A folding rear leg must come to rest when open and again after folding 100° forward. Design the piece on the moving half that does both. Distances are from the pivot, along and square to the fixed 40 × 30 mm stub. The stub's rear face lies 15 mm behind the pivot, and its lower end 22.5 mm below. Two 3 mm hinge plates turn with the leg. They stand 44 mm apart inside and 50 mm outside, with rear edges flush with the stub's rear face up to 44 mm above the pivot. Under the sitter, the leg presses against the open stop with 140 N m. Make 4,000 a year.

One flat bar across the rear edges of the two hinge plates can meet the stub's rear face in both positions. It is laser-cut from 4 mm S235, 50 mm wide to reach the plates' outer faces, and welded to them.

**Open:** it lies flat on the stub, from 18.6 to 44 mm above the pivot. At its middle the force is 140 / 0.031 = 4.5 kN. The stub's side walls press about 5 mm inside the plates, so the bar bends with 2,250 × 5 / (25.4 × 4² / 6) = 166 MPa, below yield.

**Folded:** the lower edge does the work. After 100° its outer corner reaches the stub's rear face about 22 mm below the pivot, just above the stub's end. That position sets the 18.6 mm, and so the bar's height of 25.4 mm.

The corners have a 2 mm radius.

The part in build123d (millimetres):

```python
"""Hinge stop.

The origin is the middle of the face that lies on the open stub, 31.3 mm above the pivot and 15 mm behind it; y runs along the stub, z to the rear.
"""

from math import cos, radians, sin
from build123d import *

THIN = 3
LUG_T = 4
PACKER_T = 2
LEG_W = 40
LEG_DEEP = 30
FOLD_ANGLE, STOP_TOP = 100, 44
STOP_FOOT = (LEG_DEEP / 2 - (LEG_DEEP / 2 + LUG_T) * cos(radians(FOLD_ANGLE))) / sin(radians(FOLD_ANGLE))  # meets the stub when folded
HINGE_X = LEG_W / 2 + PACKER_T

with BuildPart() as stop:
    with BuildSketch():
        RectangleRounded(2 * (HINGE_X + THIN), STOP_TOP - STOP_FOOT, 2)
    extrude(amount=LUG_T)

result = stop.part
```
